Design the removable back of a fan-cooled rack unit, 1,000 a year, which lets out about 340 m³/h of warm air indoors and keeps 12 mm fingers from 400 V parts. From the case's midline, underside and rear plane, the side walls' inner faces lie at ±213.3 mm with M4 clearance holes 10 mm forward at 30, 150 and 270 mm high, the floor's top is at 1.5 mm, and the lid, whose underside is 307.3 mm high and bends down with a 1.5 mm inside radius, has a tail that overlaps the back from 286.8 mm up, with M4 clearance holes at 0 and ±150 mm, 296 mm high. The main duct, ±182 mm wide and 1.5 to 77.5 mm high, has walls that end 2.5 mm before the rear plane, on feet 3 mm high that run out to ±208 mm; above it lie a power chamber up to 190 mm and an electronics chamber up to the lid, which together shed about 100 W.

Nearly all the air leaves low down, so the openings follow the chambers. Over the duct mouth lie 561 hexagons, 5.6 mm across flats at 7.1 mm pitch: 561 × 27.2 = 15,300 mm², or 0.094 / 0.0153 = 6.1 m/s at most. The two upper chambers have little heat to lose, and each gets one row of 25 upright slots, 40 × 4 mm. Neither shape admits a 12 mm finger.

The panel is 1.5 mm galvanised steel, turret punched because of its hundreds of equal holes, then folded on a brake.

It stands between the side walls with 0.2 mm to spare on each side. Side flanges 18 mm deep take six pressed-in M4 nuts and the top edge takes three, so all nine screws go in from outside and, once the lid is off, the back comes off with a screwdriver. The side flanges start 4.5 mm up. The bottom flange is 362 mm wide and so fits between the duct walls, with 1 mm at each end.

The part in CadQuery (millimetres):

```python
"""Rear panel.

x runs across from the midline, y back from the unit's front face, z up from its underside; the rear plane is y = 428.5.
"""

import math
import cadquery as cq

CLINCH = {3: (4.2, 6.3, 1.5), 4: (5.4, 7.9, 2), 5: (6.4, 8.7, 2), 6: (8.7, 11, 4), 8: (10.5, 12.7, 5.5)}  # hole, body, height
T = 1.5  # sheet; its cut edges are brushed, and drawn square
R = 1.5  # inside bend radius
BEND = R + T
HEIGHT = 310.3
WIDTH, DEPTH = 433, 430
HALF = WIDTH / 2
FIT = 0.2  # on each face of a side wall, for paint and the scatter of the bends
WALL = HALF - T - FIT  # outer face of a side wall
INSIDE = WALL - T
NEST = INSIDE - FIT  # outer face of what stands between the walls
ROOF = HEIGHT - T  # top of the cover
FLANGE = 18
RETURN = 12  # depth of the bottom flange
REAR = DEPTH - T  # outer face of the rear panel
COVER_SCREW_Z = 296
COVER_SCREW_X = (-150, 0, 150)
REAR_SCREW_Z = (30, 150, 270)
HEX_AF, HEX_PITCH = 5.6, 7.1
HEX_STEP = HEX_PITCH * math.cos(math.radians(30))  # between columns
EXHAUST_COLUMNS, EXHAUST_ROWS, EXHAUST_MID = 59, 10, 44
VENT_L, VENT_W, VENT_PITCH, VENT_COUNT, VENT_Z = 40, 4, 14, 25, (135, 250)
DUCT_X = 182
SIDE_SCREW = 10


def across(y):
    """The plane at y, with x to the right and z up; it looks to the front."""
    return cq.Workplane("XZ", origin=(0, y, 0))


def honeycomb(sheet, y, columns, rows, middle):
    """Perforates the sheet in front of y with columns of hexagons; every second column is a hole shorter."""
    spots = [
        ((c - (columns - 1) / 2) * HEX_STEP, middle + (r - (rows - 1 - c % 2) / 2) * HEX_PITCH)
        for c in range(columns)
        for r in range(rows - c % 2)
    ]
    return sheet.cut(across(y).pushPoints(spots).polygon(6, 2 * HEX_AF / math.sqrt(3)).extrude(T))


top, front = ROOF - BEND, REAR - FLANGE

# rear wall with its side flanges
panel = (
    cq.Workplane("XY", origin=(0, 0, T + BEND))
    .moveTo(NEST, front)
    .lineTo(NEST, REAR - BEND)
    .tangentArcPoint((NEST - BEND, REAR), relative=False)
    .lineTo(BEND - NEST, REAR)
    .tangentArcPoint((-NEST, REAR - BEND), relative=False)
    .lineTo(-NEST, front)
    .lineTo(T - NEST, front)
    .lineTo(T - NEST, REAR - BEND)
    .tangentArcPoint((BEND - NEST, REAR - T), relative=False)
    .lineTo(NEST - BEND, REAR - T)
    .tangentArcPoint((NEST - T, REAR - BEND), relative=False)
    .lineTo(NEST - T, front)
    .close()
    .extrude(top - T - BEND)
)

# bottom return
bottom = (
    cq.Workplane("YZ")
    .moveTo(REAR - RETURN, T)
    .lineTo(REAR - BEND, T)
    .tangentArcPoint((REAR, T + BEND), relative=False)
    .lineTo(REAR, top)
    .lineTo(REAR - T, top)
    .lineTo(REAR - T, T + BEND)
    .tangentArcPoint((REAR - BEND, 2 * T), relative=False)
    .lineTo(REAR - RETURN, 2 * T)
    .close()
    .extrude(DUCT_X - 1, both=True)
)
panel = panel.union(bottom)

# vents
vents = [((i - (VENT_COUNT - 1) / 2) * VENT_PITCH, z) for z in VENT_Z for i in range(VENT_COUNT)]
panel = panel.cut(across(REAR).pushPoints(vents).slot2D(VENT_L, VENT_W, 90).extrude(T))

# holes for the clinch nuts, in the side flanges and along the top
side_holes = (
    cq.Workplane("YZ")
    .pushPoints([(REAR - SIDE_SCREW, z) for z in REAR_SCREW_Z])
    .circle(CLINCH[4][0] / 2)
    .extrude(WALL, both=True)
)
tail_holes = (
    across(REAR)
    .pushPoints([(x, COVER_SCREW_Z) for x in COVER_SCREW_X])
    .circle(CLINCH[4][0] / 2)
    .extrude(T)
)
panel = panel.cut(side_holes).cut(tail_holes)

panel = honeycomb(panel, REAR, EXHAUST_COLUMNS, EXHAUST_ROWS, EXHAUST_MID)

result = panel
```
